I need the cross-frame that ties a transfer cart's two main beams to its side walls. Heights are from the ground, widths from the centre line.

- Side walls: inner faces at ±744. Where the plate meets them they have an access opening from height 118 to 362, under a flush panel that comes off.
- Beams: 80 wide, 200 high, centred at ±140, from 96 to 296.
- Axle pivot: a boss with a 100 mm spigot at height 320 on the centre line, pushing up with 22 kN.
- Lifting bosses: 42 across, reaching 50 in from each wall at height 395, pulling up with 14 kN each, at a ring 22 outside the wall's inner face.
- Cylinder shelves: 20 thick, from ±345 to ±685, undersides at 200, each pressing down with about 12 kN.
- Sills along the walls: 20 wide, top at 130.
- Cables: 150 x 100 clear, centred at height 180.

The deck comes down to 432, and its soft trip edge to 422, from ±722 to ±738. Indoor use, 40 a year; the same piece serves both ends.

This is a flat plate with many neighbours, so I laser-cut it from 12 mm S355 and let its cut-outs locate the others before welding. It drops over both beams through slots 80.4 mm wide, and a 100.4 mm eye takes the pivot's spigot.

The weak place is the strip over each beam, 124 mm high. When the cart hangs from its bosses, 14 kN pulls up about 0.59 m outside the beam: 8.2 kN m on 31 cm³ is about 265 N/mm², with the walls' help left out. S355 stands that; S235 would yield. The cable window is 170 x 120 mm.

The upper corners are cut down to height 374, so each lifting boss lies on the plate's edge and pulls on it rather than on the thin wall. The lower corners let the sills pass. The top at 420 leaves 12 mm under the deck. All edges are broken by 0.5 mm on both faces, those of the ends too. Only the ends' top 12 mm, from 362 to 374, meets the wall, and the weld there covers so small a break. Below that, from 130 to 362, they stand in the access opening, where a hand meets them and square ends would be sharp.

The model, in CadQuery:

```python
"""Hoist bulkhead, lying flat: x runs across the cart, y is the height from the ground, z the plate's thickness."""

import cadquery as cq

WIDTH = 1500
SKIRT_Z = 90
WALL_T = 6
INSIDE_X = WIDTH / 2 - WALL_T
EDGE_BREAK = 0.5  # chamfer on the cut edges that a hand meets
SILL_W = 40
SILL_T = 20
HOIST_Z = 395
HOIST_BOSS_D = 42
HOIST_BOSS_L = 50
FLOOR_T = 6
FLOOR_Z = SKIRT_Z + FLOOR_T
BEAM_X = 140
BEAM_W = 80
BEAM_H = 200
BULKHEAD_T = 12
BULKHEAD_TOP = 420
DUCT_Z, DUCT_W, DUCT_H = 180, 170, 120  # cable window between the beams
WINDOW_R = 15
WELD_PLAY = 0.4
SHOULDER_W, SHOULDER_H = 35, 15  # cut from the upper corners, for the deck's trip edge; the deeper cut for the lifting bosses takes it in
PIVOT_Z = 320
BOSS_D = 100


def bulkhead_blank():
    """Drops over both beams; a window takes the cables, and an eye the axle pivot's spigot."""
    window = (
        cq.Workplane("XY")
        .box(DUCT_W, DUCT_H, BULKHEAD_T, centered=(True, True, False))
        .edges("|Z")
        .fillet(WINDOW_R)
        .translate((0, DUCT_Z, 0))
    )
    return (
        cq.Workplane("XY")
        .pushPoints([(0, (FLOOR_Z + BULKHEAD_TOP) / 2)])
        .rect(2 * INSIDE_X, BULKHEAD_TOP - FLOOR_Z)
        .extrude(BULKHEAD_T)
        .pushPoints([(s * BEAM_X, FLOOR_Z + BEAM_H / 2) for s in (-1, 1)])
        .rect(BEAM_W + WELD_PLAY, BEAM_H)
        .cutBlind(BULKHEAD_T)
        .cut(window)
        .pushPoints([(0, PIVOT_Z)])
        .circle((BOSS_D + WELD_PLAY) / 2)
        .cutBlind(BULKHEAD_T)
        .pushPoints([(s * INSIDE_X, BULKHEAD_TOP) for s in (-1, 1)])
        .rect(2 * SHOULDER_W, 2 * SHOULDER_H)
        .cutBlind(BULKHEAD_T)
    )


plate = (
    bulkhead_blank()
    .pushPoints([(s * (INSIDE_X - HOIST_BOSS_L / 2), HOIST_Z + HOIST_BOSS_D / 2) for s in (-1, 1)])
    .rect(HOIST_BOSS_L, 2 * HOIST_BOSS_D)
    .cutBlind(BULKHEAD_T)
    .pushPoints([(s * INSIDE_X, SKIRT_Z) for s in (-1, 1)])
    .rect(2 * SILL_T, 2 * SILL_W)
    .cutBlind(BULKHEAD_T)  # the side sills pass
    .faces("|Z")
    .edges()
    .chamfer(EDGE_BREAK)  # the ends too, which stand free in the walls' access openings
)

result = plate
```
